- Inner wall of a tall equipment cabinet on a vehicle. It meets the steel deck below, the cabinet's bent steel shell in front and above, its flat steel back, and a steel shelf 465 up. On the right the deck ends 1,005 back. There is one cabinet on each side.
- Datum: the front lower corner, on the deck. The shell's outside rises to 1,370 at the front, slopes to 1,595 at 550 back, and runs level to 1,315.
- A wheel beam, 170 wide and 155 high, crosses the wall's plane, centred 1,145 back on the left and 425 back on the right. A sensor lead passes above it, 234 high.
- On the left, ten thin leads cross on the deck between 300 and 435 back. On the right, one crosses 320 back, 205 high.
- The left wall carries three control boxes on M5 screws, centred (back, up) at 380, 905; 980, 975; and 700, 1,045. Their screw pitches are 230 x 140, 150 x 90 and 180 x 120. A circuit board sits on M4 standoffs at 720, 775, pitch 118 x 78.
- Heaviest box 1.3 kg; 24 a year.

The wall closes a cabinet and carries about 3 kg of controls, so 3 mm S235 sheet is enough. It is laser-cut flat, follows the shell's outline and is welded round its edge. On the right, the last 80 of its foot, behind the rear arch, lies past the deck's end: it stays free below, and the weld to the cabinet's back holds it.

Left and right differ in where the beam crosses. On the left the leads need a way out between 300 and 435 back, about where the right-hand beam passes. I therefore cut the same two arches in both walls, and one piece serves both sides.

Each arch is open at the deck, so the wall can be lowered over a beam that is already welded in. It is 280 high, which clears the beam and the lead above it. It reaches 135 ahead of the beam's centre but only 90 behind: the extra width in front takes the row of leads. Corners have a 30 mm radius.

All screw holes are cut with the outline, 5.5 for the boxes and 4.5 for the board. On the right-hand wall they stay unused.

The model, in build123d:

```python
"""Cabinet wall. x runs back from its front edge and y up from the ground; the datum, on the deck, is at y = 875."""

from build123d import *

REAR_AXLE = 3720
DECK_Z = 875
BEAM_HALF = 85
SKIN = 3
CABINET_Y = (2575, 3295)  # left, right
CABINET_L = 1315
CABINET_CREASE = 2245
CABINET_RIDGE = 550
CABINET_Z = 2470
ARCH_Z = 1305
BOARD_HOLES = (118, 78)


def spots(points, z=0):
    return [Pos(x, y, z) for x, y in points]


def corners_of(w, h, x=0, y=0):
    return [(x + i * w / 2, y + j * h / 2) for i in (-1, 1) for j in (-1, 1)]


def outline(*corners):
    """A polygon; a third number rounds that corner."""
    with BuildSketch() as shape:
        Polygon(*[tuple(c[:2]) for c in corners], align=None)
        for x, y, *radius in corners:
            if radius:
                fillet(shape.vertices().sort_by_distance((x, y, 0))[0], radius[0])
    return shape.sketch


def holes(d, points):
    with Locations(*spots(points)):
        Circle(d / 2, mode=Mode.SUBTRACT)


def span(x0, x1, y0, y1, radius=0, mode=Mode.ADD):
    with Locations(((x0 + x1) / 2, (y0 + y1) / 2)):
        if radius:
            RectangleRounded(x1 - x0, y1 - y0, radius, mode=mode)
        else:
            Rectangle(x1 - x0, y1 - y0, mode=mode)


def window(x0, x1, y0, y1, radius=0):
    span(x0, x1, y0, y1, radius, Mode.SUBTRACT)


CABINET_TOP = [(CABINET_L, CABINET_Z), (CABINET_RIDGE, CABINET_Z), (0, CABINET_CREASE)]
CONTROLS = {"Controller": (380, 1780, 230, 140), "Radio receiver": (980, 1850, 150, 90), "Safety relay": (700, 1920, 180, 120)}  # distance back, height above the ground, and screw pitches
BOARD_AT = (720, 1650)

with BuildPart() as wall:
    with BuildSketch():
        add(outline(*CABINET_TOP, (0, DECK_Z), (CABINET_L, DECK_Z)))
        for y in (REAR_AXLE - front for front in CABINET_Y):  # the rear beam passes through one arch, the wiring through the other
            window(y - 135, y + BEAM_HALF + 5, DECK_Z - 50, ARCH_Z - 150, 30)
        holes(5.5, [p for y, z, w, h in CONTROLS.values() for p in corners_of(w, h, y, z)])
        holes(4.5, corners_of(*BOARD_HOLES, *BOARD_AT))
    extrude(amount=SKIN)

result = wall.part
```
